A breaker's pole shaft lies along a flat moulded wall, its axis 18 mm in front of it. The shaft has welded levers, so it can't be threaded through closed bearings; it is laid in from the front. Design the support between wall and shaft.

The journal is 17.7 in diameter and 12.4 long between shoulders. The wall has two M5 bushes, 14 above and 14 below the axis. A cap from the front closes the bearing with the same two screws. The shaft may have 0.3 mm of play, to take up weld bow.

It turns 49° in about 60 ms, some thousands of times, with little care. Towards the wall, allow for 7.5 kN for a few milliseconds in a short circuit. 6,000 a year.

The shaft has to be laid in, so the bearing is split at the axis, and this piece is a block with a half-round seat. Sintered bronze holds oil in its pores, which suits a shaft that moves rarely and then fast.

- It is 18 deep, from wall to axis, and 40 high.
- The seat's bore of 18 gives the 17.7 journal its 0.3 play. Width 12 leaves 0.4 between the shoulders.
- Behind the seat 9 mm of bronze stand flat on the wall. The fault load presses with 7,500 / (17.7 x 12) = 35 MPa.
- Two holes of 5.5, at 14 from the axis, pass the screws and leave 2.25 to the seat.

Outline and seat are the same all along the shaft's direction, so it is pressed that way in a simple die. The screw holes run across and are drilled afterwards.

CAD program (OpenSCAD, mm):

```openscad
// Bearing half.

$fn = 96;
eps = 0.01;

CLEAR = 5.5;  // clearance hole, M5
CASE_FRONT = 88;
POLE_SHAFT = [70, 205];
POLE_JOURNAL = 18;
BEARING_W = 12;
BEARING_L = 40;
BEARING_R = 1;  // corners at the wall
BEARING_SCREWS = [-14, 14];

depth = CASE_FRONT - POLE_SHAFT[0];

module outline() {
    hull() {
        translate([0, -BEARING_L / 2])
            square([depth - BEARING_R, BEARING_L]);
        for (side = [-1, 1])
            translate([depth - BEARING_R, side * (BEARING_L / 2 - BEARING_R)])
                circle(r = BEARING_R);
    }
}

difference() {
    linear_extrude(height = BEARING_W, center = true)
        outline();

    cylinder(d = POLE_JOURNAL, h = 2 * BEARING_W, center = true);

    for (y = BEARING_SCREWS)
        translate([-eps, y, 0])
            rotate([0, 90, 0])
                cylinder(d = CLEAR, h = depth + 2 * eps);
}
```
